Two of these, one on each side, hold a camera unit down on its port and release it by thumb; 40,000 a year. Datum: the unit's axis, seam at z = 0, button at +y.

- Dome: radius 41 mm, wall 2 mm, with an opening 18.6 mm high, 30.2 mm wide at the seam and 29.8 mm at its top.
- Port's lid: z = 0 to 2, with a slot 6.8 mm wide from y = 27.8 to 33.1, chamfered at its outer upper edge. Catch under that outer edge.
- Chassis: top at z = 3.8, open above the slot. Its post has a stem 6.2 mm wide from y = 23.9 to 27.1, and a head 9.6 mm wide from y = 24 to 27 and z = 11.2 to 13.6. A 2 mm rib stands behind the stem.
- Spring: 5 mm across, at z = 8.4, from y = 27 to 38, 15 mm long when free.

The latch may carry 25 N upward. A thumb may push with 60 N. The button must stay in before the dome is fitted.

Release, guidance and retention all go into one PC-ABS moulding, so each button needs only a spring and no screws. It is drawn upward, square to its rails, without slides.

The hook reaches 1.3 mm under the lid's edge. A travel of 2.2 mm clears it by 0.9 mm, and a ramp below lets it snap in when the unit is pushed down. At 25 N, acting 2.15 mm off the middle of its 6 x 2.8 mm section, it bends with 54 / 7.8 = 7 MPa.

Two rails, 1.6 mm thick, straddle the post's stem and run under its head, which keeps the button from tipping. Barbs at their ends spread round the stem once and then catch behind it, at the spring's height, so the preload pulls straight.

Shoulders above the rails meet the post's head after 2.2 mm. A hard thumb push therefore goes into the post and not into the spring or hook. The face follows the dome's curve and sits flush in its opening.

CAD program (build123d, mm):

```python
"""Latch button. Stands at +y. Its rails spread to pass the post, with 25 N; their barbs then take the spring's preload in its own line."""

import math
from build123d import *

DRAFT = 0.6  # degrees, on deep moulded walls
PLAY = 0.2  # between mouldings that move
DOME_R = 41
DOME_WALL = 2
SEAM_GAP = 0.15
DOME_WAIST = (40.6, 25)  # radius and height at which the cone turns into the crown
LID_T = 2
BUTTON_W, BUTTON_H, BUTTON_TRAVEL = 29.4, 18.4, 2.2
HOOK_W, HOOK_Y, HOOK_T, BARB = 6, 33, 2.8, 1.4
RAIL_T, RAIL_TOP, POST_Y, POST_T, POST_TOP = 1.6, 11, 27, 3, 13.6  # button guide
CATCH = 0.5
CATCH_L = 3
CATCH_H = 3
SPRING_Z = 8.4
SPRING_L = 11
PEG_D = 3.5
PEG_L = 2.4
FLOOR_Z = 3.8
CUT = Mode.SUBTRACT


def lean(height):
    return abs(height) * math.tan(math.radians(DRAFT))


def along_y(x=0, z=0):
    return Plane((x, 0, z), x_dir=(0, 0, 1), z_dir=(0, 1, 0))


def turned(profile, on=Plane.XY, mode=Mode.ADD):
    """Revolves the outline (radius, height) about the plane's normal."""
    outline = Wire.make_polygon([on.from_local_coords((r, 0, h)) for r, h in profile])
    revolve(Face(outline), Axis(on.origin, on.z_dir), mode=mode)


def boss(d, root, end, on=Plane.XY, mode=Mode.ADD):
    """A drafted round of diameter d at its root."""
    turned([(0, root), (d / 2, root), (d / 2 - lean(end - root), end), (0, end)], on, mode)


def wall(xs, ys, root, end, mode=Mode.ADD, taper=DRAFT):
    """A rectangle between two x and two y, drawn from its root to its end with draft."""
    way = math.copysign(1, end - root)
    plane = Plane((sum(xs) / 2, sum(ys) / 2, root), x_dir=(1, 0, 0), z_dir=(0, 0, way))
    extrude(Face.make_rect(abs(xs[1] - xs[0]), abs(ys[1] - ys[0]), plane), abs(end - root), taper=taper, mode=mode)


def block(xs, ys, zs, mode=Mode.ADD):
    wall(xs, ys, *zs, mode, 0)


def both(half):
    return -half, half


def skin_r(z, inset=0):
    return DOME_R - inset - (DOME_R - DOME_WAIST[0]) * z / DOME_WAIST[1]


POST_BACK = POST_Y - POST_T - 0.1 + lean(SPRING_Z - CATCH_H / 2 - LID_T)  # where the barbs bear

low, seat, inside = FLOOR_Z + 0.1, POST_Y + SPRING_L, HOOK_W / 2 + PLAY
with BuildPart() as button:
    turned([(DOME_R - DOME_WALL, SEAM_GAP), (skin_r(SEAM_GAP), SEAM_GAP), (skin_r(BUTTON_H), BUTTON_H), (skin_r(BUTTON_H, DOME_WALL), BUTTON_H)])
    wall(both(BUTTON_W / 2 + lean(BUTTON_H)), (0, DOME_R + 2), SEAM_GAP, BUTTON_H, Mode.INTERSECT)
    for side in (-1, 1):  # rails, whose shoulders end the travel
        xs = side * inside, side * (inside + RAIL_T)
        wall(xs, (POST_BACK - CATCH_L - 0.2, seat + 1.4), low, RAIL_TOP)
        with BuildSketch(Plane.XY.offset(SPRING_Z)):
            Polygon(*[(side * (inside - x), POST_BACK - y) for x, y in ((-0.3, 0), (CATCH + PLAY, 0), (CATCH + PLAY, 0.4), (-0.3, CATCH_L))][::-side], align=None)
        extrude(amount=CATCH_H / 2, both=True)
        wall([x - side * s * lean(RAIL_TOP - low) for x, s in zip(xs, (-1, 1))], (POST_Y + BUTTON_TRAVEL, seat + 1.3), RAIL_TOP, POST_TOP - PLAY)
    wall(both(HOOK_W / 2 + PLAY + RAIL_T + 0.3), (seat - lean(SPRING_Z - low), seat + 1.4), low, BUTTON_H)  # spring seat
    block(both(PEG_D / 2), (seat - 1, seat), (low, SPRING_Z), CUT)
    boss(PEG_D, seat + 0.2, seat - PEG_L, along_y(0, SPRING_Z))
    block(both(HOOK_W / 2 + 1), (POST_Y + BUTTON_TRAVEL + 0.4, HOOK_Y - lean(4)), (low, low + 1.8))  # bar under the spring
    with BuildSketch(Plane.YZ):  # hook with its ramp; the barb's slight wedge locks itself
        Polygon((HOOK_Y - HOOK_T, low), (HOOK_Y - HOOK_T + lean(7), -3), (HOOK_Y - 0.3, -3), (HOOK_Y + BARB, -0.7), (HOOK_Y + BARB, -0.25), (HOOK_Y, -0.1), (HOOK_Y - lean(4), low), align=None)
    extrude(amount=HOOK_W / 2, both=True)

result = button.part
```
